- Soft fingertip of a prosthetic hand: it grips small objects of up to 150 g against the thumb, with the underside or the very end of the finger.
- It is bonded to a plastic fingertip, 13.4 mm wide, with the same seat on all four fingers.
- Seat, seen from the side, measured back from the finished tip and from the nail-side seam toward the palm: a round end of 6 mm radius, centred 7.4 mm back and 0.8 mm beyond the seam on the nail side. A straight run leads from it to a shoulder 18 mm back, which starts 3.1 mm in and is 2.8 mm high on the middle and ring finger, 2.6 mm on the index and little finger. The nail-side seam is 1.4 mm back. The seat is straight across the finger's width.
- Wanted: friction of about 0.5 on smooth plastic, and no edge that peels.
- Loads: 3 N in a pinch, 7 N when the hand is leaned on.
- 160 a year.

Friction decides the material: hard plastic slips, natural rubber grips and gives a little. With four identical seats one mould serves every finger, and 160 pressings a year justify a simple two-part one.

The pad wraps the underside and the end in one piece, because a pinch can land on either. It is about 3 mm thick in the middle of the gripping face, 2.2 mm beside the centre of the seat's round end and about 2 mm at the end, so it yields under a small object without making the tip vague.

At the rear it butts against the shoulder. Over about the last 2 mm before it, the gripping face and its rounded corners slope down by 0.5 mm, so an object dragged along the finger finds no lip to lift. Without the slope the pad would lie flush with the plastic on the middle and ring finger, but stand 0.2 mm proud of it on the index and little finger, a lip that can peel. The slope puts the rubber's edge 0.3 mm below the plastic on the index and little finger and 0.5 mm on the other two: room for the glue and for the spread of the pressings. On the nail side it ends at the seam near the tip.

The outside continues the finger's rounded section and narrows toward the tip. The seat runs straight across the width. The mould can therefore part along the finger's middle plane and open sideways.

The part in CadQuery (millimetres):

```python
"""Grip pad. Covers the underside of a fingertip and its end, with which the index meets the thumb.

x runs across the finger, y toward the palm, z toward the tip. The finished tip is at z = 0, the nail-side seam at y = 4.3.
"""

import math
import cadquery as cq

LONG_OUTER = 55
BEND_Z, BACK_SLOPE, PAD_SLOPE = 26, 17, 14  # the fixed bend of the fingertip
PAD_FROM = (7.4, -18)
PAD_SEAT = (3.5, 6)
PAD_NAIL = -1.4
# Rows of a plain skin that flares toward the tip: it takes 0.5 mm off the face at the shoulder, and nothing from about 2 mm before it
PAD_EDGE = [(-20, 6.46, -5, 8.57, 5, 5, 3.5), (2, 7.56, -5, 20.72, 5, 5, 3.5)]


def section(z, w, back, palm, rx, ry, r):
    """A level section: a back, two flanks and a palm side, joined by four rounded corners."""
    def corner(p, apex, q):
        return [p, *([u + 0.55 * (v - u) for u, v in zip(end, apex)] for end in (p, q)), q]

    curves = [[(rx - w, back), (w - rx, back)],
              corner((w - rx, back), (w, back), (w, back + ry)), [(w, back + ry), (w, palm - r)],
              corner((w, palm - r), (w, palm), (w - r, palm)), [(w - r, palm), (r - w, palm)],
              corner((r - w, palm), (-w, palm), (-w, palm - r)), [(-w, palm - r), (-w, back + ry)],
              corner((-w, back + ry), (-w, back), (rx - w, back))]
    return cq.Wire.assembleEdges([cq.Edge.makeBezier([cq.Vector(*p, z) for p in curve]) for curve in curves])


def digit_skin(rows, count):
    """A loft through sections at even steps, on curves that pass through the rows without overshooting them."""
    steps = [math.hypot(b[0] - a[0], max(abs(v - u) for u, v in zip(a[1:4], b[1:4]))) for a, b in zip(rows, rows[1:])]
    rates = [[(v - u) / h for u, v in zip(a, b)] for a, b, h in zip(rows, rows[1:], steps)]
    slopes = [rates[0], *([2 * p * q / (p + q) if p * q > 0 else 0 for p, q in zip(a, b)] for a, b in zip(rates, rates[1:])), rates[-1]]
    sections = []
    for i in range(count):
        s, k = i * sum(steps) / (count - 1), 0
        while k < len(steps) - 1 and s > steps[k]:
            s, k = s - steps[k], k + 1
        t, h = s / steps[k], steps[k]
        sections.append(section(*[(1 + 2 * t) * (1 - t) ** 2 * a + t * (1 - t) ** 2 * h * p + t * t * (3 - 2 * t) * b + t * t * (t - 1) * h * q
                                  for a, b, p, q in zip(rows[k], rows[k + 1], slopes[k], slopes[k + 1])]))
    return cq.Workplane(obj=cq.Solid.makeLoft(sections))


def outer_skin():
    def bent_row(run, w, drop, lift, rx, ry, r):
        back, pad = -4.2 + run * math.tan(math.radians(BACK_SLOPE)) + drop, 7 + run * math.tan(math.radians(PAD_SLOPE)) - lift
        return BEND_Z + run, w, back, pad, rx, ry, r

    end = [(10, 6.6, 0, 0, 5.6, 5.5, 3.3), (4.5, 6.3, 0, 1.7, 5.3, 4.7, 3), (1.5, 5, 0.1, 4.2, 4, 2.9, 2.1), (0, 2.5, 0.7, 6.7, 1.6, 1.1, 0.8)]
    return digit_skin([(-6, 6.7, -5.6, 7, 5, 4.5, 3), (5, 6.7, -5.6, 7.5, 5.4, 5, 3), (15, 6.7, -5.2, 7, 5.7, 5.6, 3.3), (BEND_Z - 2, 6.7, -4.6, 6.8, 5.7, 5.6, 3.3),
                       bent_row(3, 6.7, 0, 0, 5.7, 5.6, 3.3), *[bent_row(LONG_OUTER - BEND_Z - short, *sizes) for short, *sizes in end]], 28)


def pad_outline():
    """The rubber's share of a fingertip, from the side."""
    (y, z), (centre, r) = PAD_FROM, PAD_SEAT
    middle = PAD_NAIL - r
    # The seat's arc runs from its top to where the line from PAD_FROM touches it
    touch = math.atan2(z - middle, y - centre) + math.acos(r / math.hypot(y - centre, z - middle))

    def on_seat(angle):
        return centre + r * math.cos(angle), middle + r * math.sin(angle)

    return (
        cq.Workplane("YZ")
        .moveTo(y, z)
        .lineTo(20, z)
        .lineTo(20, 2)
        .lineTo(0, 2)
        .lineTo(0, PAD_NAIL)
        .lineTo(centre, PAD_NAIL)
        .threePointArc(on_seat((math.pi / 2 + touch) / 2), on_seat(touch))
        .close()
    )


result = (
    outer_skin()
    .translate((0, 0, -LONG_OUTER))
    .intersect(pad_outline().extrude(9, both=True))
    .intersect(digit_skin(PAD_EDGE, 2))  # sinks the rear edge below the plastic on all four fingers
)
```
